Nine of these stand in a ring, cast in resin, between two spinning rings of magnets in a small wind generator. Three in series make a phase.

- Each has a 40° sector. Radii from the generator's axis: the hub ends at 37 mm; connecting wires 1.6 mm thick run round at 92.2 mm.
- The resin disc is 12 mm thick, and 0.5 mm of insulation must cover each face.
- Magnets reach from radius 48 to 88 mm, with poles 30° apart.
- Output: 10.8 V open at 650 rpm (65 Hz), at about 0.44 mWb a turn.
- Current: 12 A for short spells, 5.5 A without end at no more than 3.5 A/mm².
- The magnets' field crosses the conductors themselves, so eddy currents must be kept low.
- Both ends must be reachable from outside, with no wire crossing the winding.
- 18,000 a year.

The voltage sets the turns: 10.8 / (4.44 × 65 × 0.00044) = 85. The lasting current sets the copper: 5.5 / 3.5 = 1.57 mm². I divide that into three enamelled strips of 1.75 × 0.3 mm, side by side, because one wide strip would carry far more eddy current.

The strips are wound outward from their middle into two decks of 43 and 42 turns, so both ends finish outside. With enamel, 43 × 0.34 = 14.6 mm, hence legs 15 mm wide. Two decks and the paper between them make 6 × 1.79 + 0.2 = 10.9 mm, hence 11 mm of thickness. That leaves 0.5 mm of cover on each face.

The outline is a wedge from 39 to 90 mm radius. Its sides follow the sector and stop 0.5 mm short of it, so resin fills 1 mm between neighbours. The eye widens from about 6 to 22 mm, with 3 mm corners. At mid-radius the legs lie some 26° apart, close to the pole pitch, so their voltages add.

The part in build123d (millimetres):

```python
"""Coil."""

import math
from functools import cache
from build123d import *

COILS, COIL_T, COIL_LEG, COIL_GAP, EYE_IN, EYE_OUT, EYE_R = 9, 11, 15, 1, 54, 75, 3


@cache
def make_coil():
    """One coil of two decks, lying toward +x of the stator's axis."""
    half = math.pi / COILS
    inner, outer = (x * math.tan(half) - (COIL_LEG + COIL_GAP / 2) / math.cos(half) for x in (EYE_IN, EYE_OUT))
    with BuildPart() as coil:
        with BuildSketch(mode=Mode.PRIVATE) as eye:
            Polygon((EYE_IN, -inner), (EYE_OUT, -outer), (EYE_OUT, outer), (EYE_IN, inner), align=None)
            fillet(eye.vertices(), EYE_R)
        with BuildSketch():
            offset(eye.sketch, COIL_LEG)
            add(eye.sketch, mode=Mode.SUBTRACT)
        extrude(amount=COIL_T / 2, both=True)
    return coil.part


result = make_coil()
```
